This cover closes the end of a robot's roller lane below the boxes, in a gap 590 mm wide between wall and divider. Heights are from the floor: the cover under it ends at 291.5 mm, boxes pass at 448, and the last roller, 50 mm across with its axis 423 high, comes within 15 mm of the cover's outer face. Behind it are two lugs tapped M6 at ±211 mm from the lane's middle, 352 high, that may be 2 mm out; an infrared coupler that looks out over 52 x 17 mm at the middle, 341 high; and an M18 sensor to be held at 138 mm to the right, 338 high. People brush past it in daily use. The yearly number is 200.

Nothing loads this cover but a passing knee, so 1.5 mm DC01, laser cut, folded once and powder coated, is enough. It is 587 mm wide, which leaves a 1.5 mm gap at each side, and stands from 292.5 to 420 mm, 28 mm below the passing boxes.

A free top edge would be sharp and floppy. It is folded inward as a lip 11 mm deep, which stops 4 mm short of the last roller.

The screw holes are 10 mm for M6 screws: the lugs may sit 2 mm off, and the face can still be set straight in its gap. Countersunk rosettes cover the holes. The coupler looks through a window of 57 x 21, a little larger than its view, with tinted sheet glued behind. The M18 sensor clamps in an 18.5 mm hole with its own nut.

CAD program (build123d, mm):

```python
"""Right fascia. Its face lies on y = 0, the lane at +y; z is the height above the floor."""

from build123d import *

LENGTH = 1600
HALF_L = LENGTH / 2
SKIN = 1.5  # all covers
SEAM = 1  # gap between covers
COVER_HOLE = 10  # for M5 and M6: 2 each way, under the rosettes, takes up the welded frames' errors
DECK_Z = 292
FASCIA_Z = 420
WALL_T, DIVIDER_T = 125, 170
WALL_X = HALF_L - WALL_T
LANE_W = WALL_X - DIVIDER_T / 2
FASCIA_SCREW, FASCIA_SCREW_Z, FASCIA_LIP, FASCIA_GAP = 211, 352, 11, 1.5
COUPLER_WINDOW, COUPLER_Z = (57, 21), 341
DOCK_SENSOR_X, DOCK_SENSOR_Z, DOCK_SENSOR_HOLE = 138, 338, 18.5  # M18
BOTH = (-1, 1)
DOWN = (Align.CENTER, Align.CENTER, Align.MAX)
Z = Vector(0, 0, 1)


def bent(plane, corners, t, r=None):
    """The section of a folded sheet. The corners lie on one face, with the metal to their left; r is the inside radius."""
    r, face = r or t, [Vector(c) for c in corners]
    left = [Z.cross(b - a).normalized() for a, b in zip(face, face[1:])]
    back = [p + (m + n) * t / (1 + m.dot(n)) for p, m, n in zip(face, left[:1] + left, left + left[-1:])]
    with BuildSketch(plane) as section:
        Polygon(*face, *back[::-1], align=None)
        for p, q, m, n in zip(face[1:], back[1:], left, left[1:]):
            outer, inner = (p, q) if m.cross(n).Z > 0 else (q, p)
            fillet(section.vertices().sort_by_distance(outer)[0], r + t)
            fillet(section.vertices().sort_by_distance(inner)[0], r)
    return section.sketch


def drill(plane, spots, d, depth):
    """Holes that go from the plane into the piece."""
    with Locations(plane), Locations(*spots):
        Cylinder(d / 2, depth, align=DOWN, mode=Mode.SUBTRACT)


def window(plane, spots, size, r, depth):
    """Openings with round corners that go from the plane into the piece."""
    with BuildSketch(plane) as opening, Locations(*spots):
        RectangleRounded(*size[:2], r)
    extrude(opening.sketch, amount=depth, dir=-plane.z_dir, mode=Mode.SUBTRACT)


with BuildPart() as fascia:
    extrude(bent(Plane.YZ, [(FASCIA_LIP, FASCIA_Z), (0, FASCIA_Z), (0, DECK_Z + SEAM / 2)], SKIN), amount=LANE_W / 2 - FASCIA_GAP, both=True)
    drill(Plane.XZ, [(s * FASCIA_SCREW, FASCIA_SCREW_Z) for s in BOTH], COVER_HOLE, SKIN)
    drill(Plane.XZ, [(DOCK_SENSOR_X, DOCK_SENSOR_Z)], DOCK_SENSOR_HOLE, SKIN)
    window(Plane.XZ, [(0, COUPLER_Z)], COUPLER_WINDOW, 1, SKIN)

result = fascia.part
```
